Splash water must stay out of the motor's room in a powered shoe. The room is closed by a plastic cover that stands on a flat aluminium plate, and this part seals the joint. Coordinates are (x, z) on the plate.

- The cover's rim is 1.5 mm wide. Its outer edge follows a rectangle, x 33 to 145 and z 17.5 to 64 with R6 corners, joined to a circle of radius 26.8 about (96.5, 37).
- Hard stops hold the rim 1.4 mm off the plate.
- Only two screws pull the cover down, at (61, 49) and (137, 37).
- Inside, keep clear of the motor, radius 23 about (96.5, 37), of a screw head 5.7 across at (138.8, 57.4), and of a rubber plug whose edge reaches z = 60.8 at x 58 to 82.
- The cover comes off for service.
- 6,000 a year.

Two screws on a joint 112 mm long can't press a solid rubber gasket evenly. Soft closed-cell foam needs little force, and its cells don't soak up water. At 2 mm thick it is squeezed to the 1.4 mm gap, or 70%, which leaves it enough spring to follow a slightly bowed rim.

The outer edge matches the cover's. The band is 3.1 mm wide, about twice the rim, so the rim still lands on foam if the cover sits a little off. It can't be much wider: the inner edge passes the rubber plug by 0.1 mm, the screw head by 0.25 mm and the motor by 0.7 mm.

The foam is self-adhesive and stays on the plate when the cover is lifted. A steel-rule die cuts it as one closed ring, so there is no butt joint to leak. With the sheet turned over under the same die, the outline fits the other shoe.

The part in CadQuery (millimetres):

```python
"""Motor gasket, drawn flat: y here is the plate's z, and the thickness runs along Z."""

import cadquery as cq

MOTOR_GASKET_T = 2
DECK_SEAT = 64
BAY_X, BAY_Z, BAY_ROUND = (33, 145), (17.5, DECK_SEAT), 6
POD_R = 26.8
MOTOR = (96.5, 37)  # centre of the motor and of the rim's round part


def panel(xs, ys, radius, thickness):
    return (
        cq.Workplane("XY")
        .moveTo(sum(xs) / 2, sum(ys) / 2)
        .rect(abs(xs[1] - xs[0]), abs(ys[1] - ys[0]))
        .extrude(thickness)
        .edges("|Z")
        .fillet(radius)
    )


def bay(thickness, inset=0):
    return panel(
        (BAY_X[0] + inset, BAY_X[1] - inset),
        (BAY_Z[0] + inset, BAY_Z[1] - inset),
        BAY_ROUND - inset,
        thickness,
    )


def motor_room(thickness, inset=0):
    pod = cq.Workplane("XY").moveTo(*MOTOR).circle(POD_R - inset).extrude(thickness)
    return bay(thickness, inset).union(pod)


result = motor_room(MOTOR_GASKET_T).cut(motor_room(MOTOR_GASKET_T, 3.1))
```
